Fine chips must not reach the pump of a coolant tank. Design the partition that keeps them back.

The tank is welded from 2 mm sheet steel and painted. Inside it is 372 mm long and 412 wide; along both sides that run lengthwise the floor bends up with an inside radius of 2 mm. Heights count from the inner floor, lengths from the inner face of the return end. Coolant enters there through a 25 mm bore centred 22 mm up. The partition's near face stands at 174 mm. The pump's axis is at 276 mm, with its inlet 10 mm above the floor.

The tank holds 18 litres, which stand 117 mm deep, and 12 litres a minute circulate. The tank's drain plug is at the pump's end. Water-based coolant, 150 tanks a year.

A plain wall across the floor is enough: fines sink ahead of it, and cleaner coolant crosses above. With 8.4 litres in front of it and 0.2 litres a second flowing, the coolant has about 42 seconds to settle.

I make it 70 mm high. That is twice the height of the return bore's upper edge, so the jet does not shoot over. It leaves 47 mm of depth above the wall, where the coolant moves at only about 10 mm/s.

The wall is 412 mm wide, to meet both sides. Its lower corners are cut off by 3 mm to clear the floor's 2 mm bend, and the weld closes what remains.

DC01 of 2 mm matches the tank, so it welds without distortion trouble and is painted with it. It is a flat laser-cut blank with no folds.

The price is that the drain plug cannot empty the settling side. About 5 litres stay behind the wall and are scooped out with the sludge.

The model, in OpenSCAD:

```openscad
// Tank weir. Fines settle ahead of it, and the coolant runs over to the pump.
// Drawn lying flat: x runs across the tank from its middle, y up from the inner floor,
// and z toward the return end, from the wall's far face at 176 mm to its near face at 174.

$fn = 96;

TANK_SIZE = [376, 416, 298];
WEIR_HEIGHT = 70;
THICKNESS = 2;
CHAMFER = 3;

half = TANK_SIZE[1] / 2 - 2;

module weir() {
    linear_extrude(height = THICKNESS)
        polygon([
            [half - CHAMFER, 0],
            [half, CHAMFER],
            [half, WEIR_HEIGHT],
            [-half, WEIR_HEIGHT],
            [-half, CHAMFER],
            [-half + CHAMFER, 0]
        ]);
}

weir();
```
